A padded cuff on a diver's upper arm closes with a 25 mm strap that runs through a ladder-lock buckle. The strap's free end is too short to grip, so it needs a pull.

- It is sewn flat to the end of the 25 mm strap.
- It may follow the strap back into the buckle when the cuff is opened wide, so it must pass slots 26 mm long.
- A gloved hand about 100 mm wide must be able to take hold of it and take a second grip further along.
- It hangs free in sea water beside the arm and must not injure or scratch.
- Twenty a year.

This is a plain strip of webbing, 25 mm wide and 1.5 mm thick. That matches the strap it is sewn to and leaves 0.5 mm at each side in the buckle's slots.

Its length is 235 mm. Two grips of a 100 mm glove take 200 mm, and the remaining 35 mm are for the seam and the end. A moulded or metal handle would be easier to find by touch, but it would not pass the slots and would knock against the arm.

The strip has no holes, loops or folds. Both ends are cut hot, which seals them against fraying. But a hot cut sets hard, and square corners at the free end would be two sharp points, which can scratch skin. These corners are therefore rounded to a radius of 8 mm, and the cut edge is pressed smooth while it is soft.

CAD program (build123d, mm):

```python
"""Long tail."""

import math
from build123d import *

def rounded_path(points, close=False):
    """Straights and arcs through (x, y) or (x, y, corner radius)."""
    spots, edges, stops = [Vector(*p[:2]) for p in points], [], []
    for k, row in enumerate(points):
        here = spots[k]
        if len(row) < 3:
            stops.append((here, None, here))
            continue
        a, b = ((other - here).normalized() for other in (spots[k - 1], spots[(k + 1) % len(spots)]))
        half = math.radians(a.get_angle(b)) / 2
        leg = row[2] / math.tan(half)
        stops.append((here + a * leg, here + (a + b).normalized() * (row[2] / math.sin(half) - row[2]), here + b * leg))
    for k, (start, middle, end) in enumerate(stops):
        if middle is not None:
            edges.append(Edge.make_three_point_arc(start, middle, end))
        following = stops[(k + 1) % len(stops)][0]
        if (close or k < len(stops) - 1) and (following - end).length > 1e-6:
            edges.append(Edge.make_line(end, following))
    return Wire(edges)


def prism(points, start, end, plane=Plane.XY, mode=Mode.ADD):
    """An outline on a plane, extruded from start to end along the plane's normal."""
    outline = Face(rounded_path(points, close=True)).moved(plane.offset(start).location)
    extrude(outline, end - start, dir=plane.z_dir, mode=mode)


def oblong(x0, x1, y0, y1, radius=0):
    return [(x, y, radius) if radius else (x, y) for x, y in ((x0, y0), (x1, y0), (x1, y1), (x0, y1))]


WEB_T = 1.5
STRAP_W = 25
FORWARD = Plane.XZ


def hanging_strap(width, length):
    with BuildPart() as strap:
        prism(oblong(-width / 2, width / 2, -length, 0), -WEB_T / 2, WEB_T / 2, FORWARD)
    return strap.part


def make_long_tail():
    """The corners of its free end are rounded, since a hot cut sets hard and would scratch."""
    with BuildPart() as tail:
        add(hanging_strap(STRAP_W, 235))
        fillet(tail.edges().filter_by(Axis.Y).group_by(Axis.Z)[0], 8)
    return tail.part


result = make_long_tail(*())
```
